One bracket at a robot's tail holds panel, charging socket, speaker and laser scanner against the dock's push. Positions are (left of middle, above chassis pads), in mm. Panel bosses end in one upright plane at (-250, 115), (±53, 100), (±53, 136), (207, 91) and (207, 139). The socket body, 76 x 42, passes through at (0, 129), with M4 screws at (±28, 101). The speaker sounds through at (-93, 105), its M4 screws on a 56 square. A button's cable passes at (-176, 101), the two cables of the panel's screen at (160, 110) and (160, 130). The scanner stands level at (101, 151) on M3 screws 44 apart. M5 threads lie in the pads at ±140 and ±154, and in two posts at (±198, 148); pad threads and scanner screws are 18 ahead of the plane, posts 12.5. A battery strap lies on the chassis within ±58. Indoors; 1,500 a year.

Nearly everything mounts to one upright plane, so I start from a sheet web and bend a foot and a shelf forward from it. It is S355, 2.66 mm thick and zinc-coated.

A web held only at its foot would rock when the dock pushes the socket. Two ears of the upper bend therefore rest on the posts, 148 mm up, and tie the top to the chassis. Between them the shelf is cut away except for 66 mm under the scanner. To the left of the scanner the web is cut too, down to 87 mm above the pads, and lets the screen's cables through.

The foot is open for 125 mm to each side of the middle and so clears the battery strap. The socket's window is open at the top. The speaker has a 52 mm sound hole and four holes for clinch nuts, so its screws need no spanner behind the panel; a 16 mm hole takes a grommet for the button's cable. Outline and most holes are laser-cut. Those for posts and clinch nuts are drilled in a jig.

The part in CadQuery (millimetres):

```python
"""Rear bracket. Carries rear panel, charging socket, speaker and rear scanner.

x runs to the robot's left from its middle, y to the rear from the wheels' axle, z up from the floor.
The chassis pads lie at z = 45, and the panel bosses end at y = 386.
"""

import cadquery as cq

SIDES = (1, -1)


def grid(dx, dy):
    return [(i * dx / 2, j * dy / 2) for i in SIDES for j in SIDES]


def both(points):
    """The points on the left, then their twins on the right."""
    return [(s * x, y) for s in SIDES for x, y in points]


BRACKET_POST = (198, 373.5)
REAR_SCANNER = (101, 376)
REAR_BUTTON = (-176, 146)
SOCKET_Z = 174
REAR_WEB = 386
PANEL_BOSSES = [(-250, 160), (-53, 145), (53, 145), (-53, 181), (53, 181), (207, 136), (207, 184)]
THICK = 2.66
CLEAR = {3: 3.4, 4: 4.5, 5: 5.5, 6: 6.6, 8: 9, 10: 11}
PAD = 45
REAR_FEET = both([(140, 368), (154, 368)])
REAR_SHELF = 196
REAR_SCANNER_BOLTS = [(-22, -8), (22, -8)]
CLINCH_HOLE = 5.4
GROMMET_HOLE = 16
SOCKET_BOLTS = [(x, SOCKET_Z - 28) for x in (-28, 28)]
SPEAKER, SPEAKER_BOLTS = (-93, 150), grid(56, 56)


def brick(x0, x1, y0, y1, z0, z1):
    return cq.Workplane("XY", origin=(x0, y0, z0)).box(x1 - x0, y1 - y0, z1 - z0, centered=False)


def drills(plane, points, d):
    """Round plugs that run from the plane through one thickness of sheet."""
    return plane.pushPoints(points).circle(d / 2).extrude(THICK + 0.5)


def shifted(points, by):
    return [(by[0] + x, by[1] + y) for x, y in points]


(x, y), ear, end = REAR_SCANNER, BRACKET_POST[0] - 14, BRACKET_POST[0] + 17
bend = 2 * THICK  # outer radius of the folds

# Folded sheet: foot, web and shelf
bracket = (
    cq.Workplane("YZ", origin=(-258, 0, 0))
    .moveTo(357, PAD)
    .lineTo(REAR_WEB - bend, PAD)
    .tangentArcPoint((REAR_WEB, PAD + bend), relative=False)
    .lineTo(REAR_WEB, REAR_SHELF - bend)
    .tangentArcPoint((REAR_WEB - bend, REAR_SHELF), relative=False)
    .lineTo(y - 18, REAR_SHELF)
    .lineTo(y - 18, REAR_SHELF - THICK)
    .lineTo(REAR_WEB - bend, REAR_SHELF - THICK)
    .tangentArcPoint((REAR_WEB - THICK, REAR_SHELF - bend), relative=False)
    .lineTo(REAR_WEB - THICK, PAD + bend)
    .tangentArcPoint((REAR_WEB - bend, PAD + THICK), relative=False)
    .lineTo(357, PAD + THICK)
    .close()
    .extrude(end + 258)
)

# Outline seen from the rear, and its notches
shape = [(-162, 40), (162, 40), (162, 62), (end, 120), (end, 200), (-end, 200), (-end, 186), (-258, 172), (-258, 148), (-162, 62)]
bracket = bracket.intersect(cq.Workplane("XZ", origin=(0, REAR_WEB + 1, 0)).polyline(shape).close().extrude(60))
notches = [(-ear, x - 33, 188.5, 210), (-41, 41, SOCKET_Z - 22, 210), (x + 33, ear, 132, 210), (-125, 125, 40, 56)]
for x0, x1, z0, z1 in notches:
    bracket = bracket.cut(brick(x0, x1, 340, 400, z0, z1))

# Holes
web = cq.Workplane("XZ", origin=(0, REAR_WEB, 0))
shelf = cq.Workplane("XY", origin=(0, 0, REAR_SHELF - THICK))
foot = cq.Workplane("XY", origin=(0, 0, PAD))
for plane, points, d in [
    (web, PANEL_BOSSES, 4.4),
    (web, SOCKET_BOLTS, CLEAR[4]),
    (web, [SPEAKER], 52),
    (web, [REAR_BUTTON], GROMMET_HOLE),
    (web, shifted(SPEAKER_BOLTS, SPEAKER), CLINCH_HOLE),
    (shelf, both([BRACKET_POST]), 6),
    (shelf, shifted(REAR_SCANNER_BOLTS, REAR_SCANNER), CLEAR[3]),
    (foot, REAR_FEET, 6.5),
]:
    bracket = bracket.cut(drills(plane, points, d))

result = bracket
```
